An encoder and its circuit board sit on the end wall of a motor, in the air stream of a fan. They need a removable cover that keeps out water and dust to IP65 and screens them from electrical noise. Datum: that end wall, z rearward, y up from the shaft axis.

- Encoder: 56 mm across, 44 mm long, on the axis.
- Board: 64 x 30 mm, centred at y = 47; its plugs and lead reach z = 45.
- Cable duct opening in the wall: x = ±16, y = 98.5 to 121.5. It must lie inside the seal.
- Four M5 threads, 10.5 mm deep, on a 176 mm circle at 70, 110, 220 and 320°.
- A cowl lies at y = 128.5, and the fan's hub begins at z = 65.
- 2,000 a year.

Metal screens the electronics, and 2,000 a year pay for a die, so the cover is cast in A380 and used as cast.

A circle large enough to take in the duct would reach almost to the cowl's sides and block the air. I keep a circle of 158 mm for encoder and board, and add a narrow lobe that reaches up to the duct. This is the line of the seal. The flange ends 3 mm beyond it, at y = 127, which clears the cowl by 1.5 mm.

A 2 mm O-ring lies in a groove 1.5 mm deep along that line, so it is squeezed by a quarter. The four screws stand in small ears outside it and need no seals of their own.

The hood is 52 mm high with a 2.5 mm wall. That leaves 5.5 mm behind the encoder and 13 mm to the fan. Walls lean by 1.3°, and the groove and holes are tapered too, so everything leaves the die without slides.

The part in FreeCAD (millimetres):

```python
"""Encoder cover."""

import math
import FreeCAD as App
import Part
from FreeCAD import Vector

CLEARANCE = {3: 3.4, 4: 4.5, 5: 5.5, 6: 6.6, 8: 9.0, 12: 13.5}
CAP_GROOVE_W = 2.7
CAP_GROOVE = 1.5
HOOD_D, HOOD_LOBE_W, HOOD_TOP, HOOD_LOBE_ROUND, HOOD_BLEND = 158, 37, 124, 7, 12  # the line of the encoder cover's O-ring
HOOD_L, HOOD_WALL, HOOD_DRAFT, HOOD_LAND, HOOD_FLANGE_T = 52, 2.5, 1.3, 3, 5
HOOD_PCD = 176
HOOD_SCREWS = (70, 110, 220, 320)
HOOD_EAR_D = 12


def polar(r, angle):
    return r * math.cos(math.radians(angle)), r * math.sin(math.radians(angle))


def hood_screws():
    return [Vector(*polar(HOOD_PCD / 2, angle), 0) for angle in HOOD_SCREWS]


def hood_outline(out, z=0):
    """A circle round encoder and board, with a lobe over the cable duct; it lies out beyond the line of the O-ring."""
    r = HOOD_D / 2 + out
    w = HOOD_LOBE_W / 2 + out
    top = HOOD_TOP + out
    # centres of the lobe's corners and of the blends between lobe and circle
    corner_x, corner_y = HOOD_LOBE_W / 2 - HOOD_LOBE_ROUND, HOOD_TOP - HOOD_LOBE_ROUND
    blend_x = HOOD_LOBE_W / 2 + HOOD_BLEND
    blend_y = math.sqrt((HOOD_D / 2 + HOOD_BLEND) ** 2 - blend_x ** 2)
    a = math.degrees(math.atan2(blend_y, blend_x))

    def arc(radius, x, y, start, end):
        return Part.makeCircle(radius, Vector(x, y, z), Vector(0, 0, 1), start, end)

    def line(x1, y1, x2, y2):
        return Part.LineSegment(Vector(x1, y1, z), Vector(x2, y2, z)).toShape()

    return Part.Wire([
        arc(r, 0, 0, 180 - a, 360 + a),
        arc(HOOD_BLEND - out, blend_x, blend_y, 180, 180 + a),
        line(w, blend_y, w, corner_y),
        arc(HOOD_LOBE_ROUND + out, corner_x, corner_y, 0, 90),
        line(corner_x, top, -corner_x, top),
        arc(HOOD_LOBE_ROUND + out, -corner_x, corner_y, 90, 180),
        line(-w, corner_y, -w, blend_y),
        arc(HOOD_BLEND - out, -blend_x, blend_y, 360 - a, 360),
    ])


def hood_prism(out, z1, z2, taper):
    """The outline drawn from z1 to z2, growing smaller on the way."""
    less = abs(z2 - z1) * math.tan(math.radians(taper))
    return Part.makeLoft([hood_outline(out, z1), hood_outline(out - less, z2)], True, True)


def hood_solid(inside):
    less = HOOD_WALL * inside
    height = HOOD_L - less
    solid = hood_prism(-less - 0.5, 0, height, HOOD_DRAFT)
    return solid.makeFillet(4 - less, [e for e in solid.Edges if e.CenterOfMass.z > height - 0.01])


def hood_groove():
    half = CAP_GROOVE_W / 2 + 0.1
    groove = hood_prism(half, 0, CAP_GROOVE, 7)
    return groove.cut(hood_prism(0.2 - half, CAP_GROOVE, 0, 7))


cover = hood_prism(HOOD_LAND, 0, HOOD_FLANGE_T, 2)
ears = [Part.makeCone(HOOD_EAR_D / 2 + 1, HOOD_EAR_D / 2 + 0.8, HOOD_FLANGE_T, p) for p in hood_screws()]
cover = cover.multiFuse(ears + [hood_solid(False)]).removeSplitter()
cover = cover.cut(hood_solid(True))
cover = cover.cut(hood_groove())
for p in hood_screws():
    cover = cover.cut(Part.makeCone(CLEARANCE[5] / 2 + 0.3, CLEARANCE[5] / 2, HOOD_FLANGE_T, p))

result = cover
Part.show(result)
```
